- Three of these lock a slewing column by hand while it welds: a screw presses on the rim of the column's foot flange. 72 a year.
- Datum: the column's axis and the top of the trolley's deck, a 50 mm steel plate on which the part stands.
- The flange is 640 mm in diameter and 29.5 mm thick, with its underside 100 mm above the deck. It turns freely when unlocked.
- Bolt heads on the flange reach out to 262 mm radius.
- Under the flange turns a gear ring of 285 mm radius.
- The screw is a bought M12 x 45 with a 100 mm cross bar. At 10 N m by hand it thrusts with about 4.2 kN.

A screw that pushes down on the rim needs a body that reaches over it and takes the thrust back to the deck. That is a C shape, which I flame-cut from 50 mm S355 plate and then drill and tap. Left sharp, its flame-cut edges would lie right under the hand that turns the cross bar, so the outline has a 1 mm chamfer on both faces of the plate.

The mouth is 36 mm high, from 97 to 133 mm above the deck, so the flange runs with 3 mm below and 3.5 above. Its throat lies 12 mm outside the rim. The nose stops at 290 mm radius, 5 mm clear of the gear ring and outside the bolt heads. The screw stands at 309 mm in 27 mm of thread.

Behind the throat 30 mm of steel remain. The thrust acts 38 mm from the middle of that section and bends it to 21 MPa. The foot runs out to 412 mm, 32 mm beyond two M10 bolts. Prying on that heel loads each bolt with about 6.8 kN.

The model, in OpenSCAD:

```openscad
/*
Clamp body. It reaches over the rim of the foot flange, on which its screw bears as a brake.

x points outward from the screw's axis, which stands 309 from the column's; y points up from the top of the deck, and z across the plate from one face, so that the screw's axis lies at z = 25.
*/

$fn = 96;

FLAME_BREAK = 1;  // chamfer on the long flame-cut edges that a hand meets
CLEAR_10 = 11;
DECK_Z = 260;
SEAT_H = 40;
RING_H = 60;
RING_Z = DECK_Z + SEAT_H;
FOOT_Z = RING_Z + RING_H;
CLAMP_W = 50;
CLAMP_H = 160;
CLAMP_FOOT_H = 26;
// from the column's axis
CLAMP_NOSE = 290;
CLAMP_SCREW = 309;
CLAMP_THROAT = 332;
CLAMP_BACK = 362;
CLAMP_BOLT = 380;
CLAMP_HEEL = 412;
CLAMP_MOUTH = 36;
CLAMP_MOUTH_R = 5;
CLAMP_GAP = 3;
CLAMP_BOLTS_APART = 24;
CLAMP_MOUTH_Z = FOOT_Z - DECK_Z - CLAMP_GAP;
SIDES = [-1, 1];
eps = 0.01;

// A hole down the -y of its place, open at both ends.
module drill(d, depth, place)
    translate(place) rotate([90, 0, 0])
        translate([0, 0, -eps]) cylinder(d = d, h = depth + 2 * eps);

// A plate of convex outline, chamfered on both faces.
module plate() {
    hull() {
        linear_extrude(CLAMP_W) offset(delta = -FLAME_BREAK) children();
        translate([0, 0, FLAME_BREAK])
            linear_extrude(CLAMP_W - 2 * FLAME_BREAK) children();
    }
}

module upright_outline()
    translate([-CLAMP_SCREW, 0])
        polygon([
            [CLAMP_NOSE, 0],
            [CLAMP_BACK, 0],
            [CLAMP_BACK, CLAMP_H - 12],
            [CLAMP_BACK - 12, CLAMP_H],
            [CLAMP_NOSE, CLAMP_H]
        ]);

module foot_outline()
    translate([CLAMP_NOSE - CLAMP_SCREW, 0])
        square([CLAMP_HEEL - CLAMP_NOSE, CLAMP_FOOT_H]);

module mouth_outline()
    translate([CLAMP_THROAT - CLAMP_SCREW - CLAMP_H, CLAMP_MOUTH_Z])
        offset(r = CLAMP_MOUTH_R) offset(delta = -CLAMP_MOUTH_R)
            square([CLAMP_H, CLAMP_MOUTH]);

// The mouth's cutter: straight through the plate, with a 45 degree flare at each face.
module mouth()
    translate([0, 0, CLAMP_W / 2]) {
        linear_extrude(CLAMP_W + 2 * eps, center = true) mouth_outline();
        for (face = [0, 1]) mirror([0, 0, face])
            hull() {
                translate([0, 0, CLAMP_W / 2 - FLAME_BREAK])
                    linear_extrude(eps) mouth_outline();
                translate([0, 0, CLAMP_W / 2 + FLAME_BREAK])
                    linear_extrude(eps) offset(delta = 2 * FLAME_BREAK) mouth_outline();
            }
    }

module clamp()
    difference() {
        union() {
            plate() upright_outline();
            plate() foot_outline();
        }
        mouth();
        drill(12, CLAMP_H - CLAMP_MOUTH_Z - CLAMP_MOUTH, [0, CLAMP_H, CLAMP_W / 2]);
        for (side = SIDES)
            drill(CLEAR_10, CLAMP_FOOT_H,
                  [CLAMP_BOLT - CLAMP_SCREW, CLAMP_FOOT_H, CLAMP_W / 2 + side * CLAMP_BOLTS_APART / 2]);
    }

clamp();
```
